This part seats a centrifuge rotor on its drive hub and carries the rotor's yoke; 600 are needed a year. Heights are from its underside. The hub is 32 mm across up to 70 mm, tapers at 15° to the axis down to 19 mm, and its toothed nose ends below 112 mm. Two opposed 4 × 14 mm dowels at 103 mm engage the teeth and must leave a 10 mm screw free. The yoke rests at 57 mm and grips with a 40 mm bore, 0.07 mm tight, from 105 to 117 mm; below that its bore is 41 mm. An M24 × 1.5 nut, with its underside at 127.8 mm and its roof at 156 mm, clamps it with 11 kN through a disc spring and a collar. The collar lies on the yoke; its bore is 40.2 mm up to 121 mm and 25 mm above that. A 16.5 mm ring on the screw lands at 135 mm and rises 12 mm. The rotor must also stand on this part on a bench. It meets detergent, ethanol and 121 °C steam.

Everything here but the dowel holes is round about one axis, so I turn it from 7075-T6 bar and cut bore and cone in one chucking to keep them true.

The shank is 40.07 mm across, which gives the yoke its interference and leaves a 4 mm wall round the 32 mm hub. A shoulder 60 mm across carries the yoke. Below it the body flares to a 98 mm foot for standing on the bench.

The dowel holes are 3.97 mm for a press fit. Pressed in until they are 5.7 mm from the axis, the dowels reach 3.8 mm into the 19 mm bore and still pass the screw. Their outer ends lie beneath the shank's surface, where the yoke covers them.

A 10.5 mm bore guides the screw. Above it a 17 mm chamber takes the ring. The thread wall there is the thinnest section: 11,000 N over 159 mm² is 69 MPa, even if all the clamp load passed through it. The stem ends at 153 mm, 3 mm under the nut's roof.

CAD program (build123d, mm):

```python
"""Stem."""

from functools import cache
from math import radians, tan
from build123d import *

PIVOT_Z = 87
BREAK = 0.5  # the usual chamfer
YOKE_FIT = 0.07
YOKE_H = 60
FOOT_R, FOOT_H, FLARE_R, SHOULDER_R = 49, 6, 38, 30
SHOULDER_Z = PIVOT_Z - YOKE_H / 2
SHANK_D, SHANK_Z, STEM_Z = 40, 120, 153
STEM_THREAD = 24
HUB_D, HUB_Z, HUB_ANGLE, TEETH_D, TEETH_Z = 32, 70, 15, 19, 112  # takes the centrifuge's drive hub; the cone is kept greased, so that it lets go
CONE_Z = HUB_Z + (HUB_D - TEETH_D) / 2 / tan(radians(HUB_ANGLE))
DRIVE_HOLE_D = 3.97
DRIVE_Z = 103
GUIDE_D, CHAMBER_D, CHAMBER_Z = 10.5, 17, 135
STEM_OUTSIDE = [(STEM_THREAD / 2 - 1, STEM_Z), (STEM_THREAD / 2, STEM_Z - 1), (STEM_THREAD / 2, SHANK_Z), (SHANK_D / 2 - BREAK, SHANK_Z),
                ((SHANK_D + YOKE_FIT) / 2, SHANK_Z - 2), ((SHANK_D + YOKE_FIT) / 2, SHOULDER_Z), (SHOULDER_R, SHOULDER_Z), (FLARE_R, FOOT_H, 5),
                (FOOT_R, FOOT_H, 1.5), (FOOT_R, BREAK), (FOOT_R - BREAK, 0)]
DRIVE_HOLE = [(HUB_D / 2 + 2, 0), (HUB_D / 2, FOOT_H), (HUB_D / 2, HUB_Z), (TEETH_D / 2, CONE_Z)]


def rounded(corners):
    """A face from its corners, (x, y) or (x, y, radius)."""
    with BuildSketch(mode=Mode.PRIVATE) as face:
        Polygon(*[corner[:2] for corner in corners], align=None)
        for x, y, *radius in corners:
            if radius:
                fillet(face.vertices().sort_by_distance((x, y))[0], *radius)
    return face.face()


@cache
def make_stem():
    chamber = [(TEETH_D / 2, TEETH_Z), (GUIDE_D / 2, TEETH_Z), (GUIDE_D / 2, CHAMBER_Z), (CHAMBER_D / 2, CHAMBER_Z), (CHAMBER_D / 2, STEM_Z)]
    with BuildPart() as stem:
        with BuildSketch(Plane.XZ):
            add(rounded(STEM_OUTSIDE + DRIVE_HOLE + chamber))
        revolve(axis=Axis.Z)
        with Locations(Plane.YZ.shift_origin((0, 0, DRIVE_Z))):
            Hole(DRIVE_HOLE_D / 2)
    return stem.part


result = make_stem()
```
